- Half of the top of a small side table; two of these meet along the middle.
- Datum: the centre of the steel tray that holds them.
- Tray: 214 x 340 mm inside, corner radius 8 mm. The joint runs parallel to the 214 mm side. The rim's top stands 15 mm above the supporting plate, and the top should lie flush with it.
- Supports: two ribs 24 mm wide, 80 mm either side of the centre, running across the joint.
- Screws: 3.5 x 16 mm countersunk, up through the 4 mm plate, 80 mm either side of the centre and 35 mm from the joint.
- Load: a hand leaning with 200 N.
- Rooms are heated in winter and damp in summer; glasses get spilled.
- 200 a year.

Oak suits a table that takes glasses and hands, but it swells across the grain. The grain therefore runs along the 212 mm length, where 1 mm of room at each end is enough. Across the grain the board is 167.5 mm wide, which leaves 2.5 mm to the rim, or 1.5 % of its width.

The screws sit close to the joint, so the wood moves outward from there and pulls little on them. Their pilot holes are 2.5 mm wide and 12 mm deep, which leaves 3 mm of oak above.

The thickness of 15 mm brings the top flush with the rim. With 200 N midway between the ribs, a strip only 50 mm wide sees 200 x 160/4/1,875 = 4.3 MPa.

The board is routed in one setting, with R7 on the two outer corners to follow the tray, and oiled after gluing.

CAD program (FreeCAD, mm):

```python
"""Table board. Half of the top; its glued edge lies on y = 0."""

import FreeCAD as App
import Part
from FreeCAD import Vector

TABLE_W = 224
TABLE_D = 350
RIM_T = 5
RIM_R = 8
END_GAP, SIDE_GAP = 1, 2.5  # round the boards; they swell across the grain
BOARD_T = 15
BEARER_T = 4
RIB_X = 80
WOOD_SCREW = (3.5, 16, 7)
WOOD_Y = 35
PILOT = 2.5
TRAY_W, TRAY_D = TABLE_W - 2 * RIM_T, TABLE_D - 2 * RIM_T
PILOT_DEPTH = WOOD_SCREW[1] - BEARER_T

board_w = TRAY_W - 2 * END_GAP
board_d = TRAY_D / 2 - SIDE_GAP

board = Part.makeBox(board_w, board_d, BOARD_T, Vector(-board_w / 2, 0, 0))
corners = [
    e
    for e in board.Edges
    if e.BoundBox.ZLength > BOARD_T / 2 and e.BoundBox.Center.y > board_d / 2
]
board = board.makeFillet(RIM_R - END_GAP, corners)

pilots = [
    Part.makeCylinder(PILOT / 2, PILOT_DEPTH, Vector(side * RIB_X, WOOD_Y, 0))
    for side in (1, -1)
]
board = board.cut(pilots)

result = board
Part.show(result)
```
